This gear turns the hollow input of the base reducer in a welding robot, while a fixed cable tube passes up through it. Heights are in mm on the base axis, from the robot's mounting face.

- Driven by a pinion of module 2, 23 teeth, 20°, 108 mm beside the axis, with teeth from 152 to 172.
- Bolts to the reducer's input flange: Ø110, face at 155 looking up, six M5 threads on Ø96. The flange's rim centres it.
- Carries the inner ring of a 70 × 90 × 10 bearing, from 184 to 194.
- The tube is Ø55. The housing round the teeth is Ø182.
- Peak torque 38 N·m, both ways, at up to 950 rpm, in grease.
- Backlash up to 0.12 mm is allowed.
- 300 a year.

Centre distance and pinion fix the teeth: 2 × 108 / 2 − 23 = 85, with a tip diameter of 174 mm. That leaves 4 mm to the housing.

The face is 18 mm wide, from 153 to 171, so the pinion overlaps it by 1 mm at each end. The tooth force is 38 / 0.085 ≈ 450 N. With a form factor of 0.44 the root sees about 28 N/mm², so wear matters more than strength. I use 16MnCr5, turned, hobbed and case-hardened. The permitted backlash lets the teeth stay unground.

A recess Ø110 and 2 mm deep drops over the flange's rim and centres the gear. Six 5.5 mm holes take the screws from above, outside a Ø76 hub. The hub ends in a shoulder at 184 and a journal of 70.01 mm, a light press fit for the inner ring. Recess and journal are ground after hardening. The Ø58 bore clears the tube by 1.5 mm all round.

The model, in build123d:

```python
"""Centre gear."""

import math
from types import SimpleNamespace as Sizes
from build123d import *

def ring(circle, count, start=0.0, at=(0, 0)):
    """Evenly spaced spots on a bolt circle."""
    turns = [math.radians(start + 360 * k / count) for k in range(count)]
    return [(at[0] + circle / 2 * math.cos(t), at[1] + circle / 2 * math.sin(t)) for t in turns]


CLEAR = {3: 3.4, 4: 4.5, 5: 5.5, 6: 6.6, 8: 9, 10: 11, 12: 13.5, 16: 18}
LEAD = 0.6  # lead-in of seats and spigots
TIGHT = 0.01
J1_INPUT = Sizes(d=70, tip=10, flange=110, face=-27, thick=11, pilot=0, sunk=0, m=5, spots=ring(96, 6))
B6814 = (70, 90, 10)
DISC = Sizes(r=190, low=128, high=156, floor=(150, 160), skirt=8)
DOME = Sizes(r=102, top=196, roof=184, boss=52, lip=62, high=211)
J1_GEARS = Sizes(module=2, pinion=23, wheel=85, low=153, wide=18, backlash=0.12)
WAYS = {"+X": (1, 0, 0), "-X": (-1, 0, 0), "+Y": (0, 1, 0), "-Y": (0, -1, 0), "+Z": (0, 0, 1), "-Z": (0, 0, -1)}
DOWN = (Align.CENTER, Align.CENTER, Align.MAX)


def point(axis, spot, level):
    """A spot lies on the two other axes, in their order; the level lies along the axis."""
    p = list(spot[:2])
    p.insert("XYZ".index(axis[-1]), level)
    return Vector(*p)


def on(side, spot=(0, 0), level=0, turn=0):
    """The place on a face that looks toward that side."""
    return Location(Plane(point(side, spot, level), x_dir=(0, 1, 0) if side[1] == "X" else (1, 0, 0), z_dir=WAYS[side])) * Rot(0, 0, turn)


def mitres(corners, inset):
    """An outline moved in by inset: for each corner its tip and radius, the ways in and out, and the angle between them."""
    pts = [Vector(c[0], c[1]) for c in corners]
    hand = math.copysign(1, sum(a.cross(b).Z for a, b in zip(pts, pts[1:] + pts[:1])))
    for k, corner in enumerate(corners):
        a, b = (pts[k] - pts[k - 1]).normalized(), (pts[(k + 1) % len(pts)] - pts[k]).normalized()
        turn = math.atan2(a.cross(b).Z, a.dot(b))
        tip = pts[k] + Vector(-a.Y - b.Y, a.X + b.X).normalized() * (hand * inset / math.cos(turn / 2))
        yield tip, max(corner[2] - inset * hand * math.copysign(1, turn), 1) if corner[2:] and corner[2] else 0, a, b, turn


def bends(corners, inset=0.0):
    """An outline moved in by inset: for each corner, where its arc starts, passes and ends."""
    arcs = []
    for tip, r, a, b, turn in mitres(corners, inset):
        run, left = r * math.tan(abs(turn) / 2), Vector(-a.Y - b.Y, a.X + b.X).normalized()
        arcs.append((tip - a * run, tip + left * math.copysign(r / math.cos(turn / 2) - r, turn), tip + b * run))
    return arcs


def rim(axis, corners, level, inset=0.0):
    arcs = [[point(axis, tuple(p), level) for p in arc] for arc in bends(corners, inset)]
    edges = []
    for arc, after in zip(arcs, arcs[1:] + arcs[:1]):
        if (arc[0] - arc[2]).length > 1e-6:
            edges.append(Edge.make_three_point_arc(*arc))
        edges.append(Edge.make_line(arc[2], after[0]))
    return Wire(edges)


def prism(axis, corners, start, end, inset=0.0):
    return Solid.extrude(Face(rim(axis, corners, start, inset)), point(axis, (0, 0), end - start))


def turned(profile, mode=Mode.ADD):
    """Revolves a lathe profile of (radius, z) points."""
    with BuildSketch(Plane.XZ) as half:
        Polygon(*profile, align=None)
    revolve(half.sketch, Axis.Z, mode=mode)


def drilled(side, spots, d, top, floor, flat=False, ream=False):
    return Sizes(kind="drilled", side=side, spots=spots, d=d, top=top, floor=floor, drill=floor, flat=flat, ream=ream)


def machine(cuts):
    """Takes the machined features out of the part that is being built."""
    for cut in cuts:
        if cut.kind in ("facing", "pocket"):
            add(prism(cut.side, cut.corners, cut.top, cut.floor), mode=Mode.SUBTRACT)
            continue
        if cut.kind == "keyseat":
            with BuildSketch(Plane(on(cut.side, cut.spots[0], cut.top))) as seat:
                SlotOverall(cut.long, cut.d, rotation=90)
            extrude(seat.sketch, cut.floor - cut.top, mode=Mode.SUBTRACT)
            continue
        with Locations(*[on(cut.side, spot, cut.top) for spot in cut.spots]):
            if cut.kind != "lead":
                Cylinder(cut.d / 2, abs(cut.top - cut.floor), align=DOWN, mode=Mode.SUBTRACT)
            if cut.kind in ("tapped", "drilled") and cut.drill != cut.floor:
                Cylinder((cut.d - (cut.pitch if cut.kind == "tapped" else 0.2)) / 2, abs(cut.top - cut.drill), align=DOWN, mode=Mode.SUBTRACT)
            if cut.kind in ("bore", "lead") and cut.fit:
                Cone(cut.d / 2, cut.d / 2 + LEAD, LEAD, align=DOWN, mode=Mode.SUBTRACT)


def spur_teeth(gears, teeth, turn=0.0):
    """The outline of a 20 degree involute gear, with a tooth on the x axis."""
    pitch = gears.module * teeth / 2
    base, tip, root = pitch * math.cos(math.radians(20)), pitch + gears.module, pitch - 1.25 * gears.module
    involute = lambda r: math.tan(math.acos(min(base / r, 1))) - math.acos(min(base / r, 1))
    half = lambda r: (math.pi * gears.module - gears.backlash) / (4 * pitch) + involute(pitch) - involute(r)
    at = lambda r, t: Vector(r * math.cos(t), r * math.sin(t))
    foot, edges = max(base, root), []
    for k in range(teeth):
        t, after = math.radians(turn) + 2 * math.pi * k / teeth, 2 * math.pi / teeth
        edges += [Edge.make_three_point_arc(*[at(r, t + s * half(r)) for r in (foot, pitch, tip)]) for s in (-1, 1)]
        edges += [Edge.make_line(at(root, t + s * half(foot)), at(foot, t + s * half(foot))) for s in (-1, 1) if foot > root]
        edges.append(Edge.make_three_point_arc(at(tip, t - half(tip)), at(tip, t), at(tip, t + half(tip))))
        edges.append(Edge.make_three_point_arc(at(root, t + half(foot)), at(root, t + after / 2), at(root, t + after - half(foot))))
    return Face(Wire(edges))


def hob(gears, teeth, start, end):
    """Cuts the tooth gaps into the blank that is being built."""
    gaps = Face(Wire.make_circle(gears.module * (teeth / 2 + 2))) - spur_teeth(gears, teeth)
    add(Solid.extrude(gaps.face(), (0, 0, end - start)).moved(Pos(0, 0, start)), mode=Mode.SUBTRACT)


J1_BEARING_TOP = DOME.roof + B6814[2]


def chamfered(profile):
    """A lathe profile; a third number breaks that corner."""
    pts, out = [Vector(p[0], p[1]) for p in profile], []
    for k, p in enumerate(profile):
        ends = [pts[k] + (q - pts[k]).normalized() * p[2] for q in (pts[k - 1], pts[(k + 1) % len(pts)])] if p[2:] else [pts[k]]
        out += [(round(q.X, 4), round(q.Y, 4)) for q in ends]
    return out


WHEEL_Z = (J1_GEARS.low, J1_GEARS.low + J1_GEARS.wide)
WHEEL_SEAT, WHEEL_JOURNAL = DISC.low - J1_INPUT.face, B6814[0] + TIGHT
WHEEL_PROFILE = chamfered([(29, WHEEL_SEAT, LEAD), (J1_INPUT.flange / 2, WHEEL_SEAT), (J1_INPUT.flange / 2, WHEEL_Z[0], LEAD), (J1_GEARS.module * (J1_GEARS.wheel / 2 + 1), WHEEL_Z[0], 0.5),
                           (J1_GEARS.module * (J1_GEARS.wheel / 2 + 1), WHEEL_Z[1], 0.5), (38, WHEEL_Z[1]), (38, DOME.roof), (WHEEL_JOURNAL / 2, DOME.roof), (WHEEL_JOURNAL / 2, J1_BEARING_TOP - 0.5, LEAD), (29, J1_BEARING_TOP - 0.5, LEAD)])
WHEEL_CUTS = [drilled("-Z", J1_INPUT.spots, CLEAR[5], WHEEL_SEAT, WHEEL_Z[1])]
profile = WHEEL_PROFILE
cuts = WHEEL_CUTS
teeth = (J1_GEARS, J1_GEARS.wheel, *WHEEL_Z)

with BuildPart() as piece:
    turned(profile)
    if teeth:
        hob(*teeth)
    machine(cuts)

result = piece.part
```
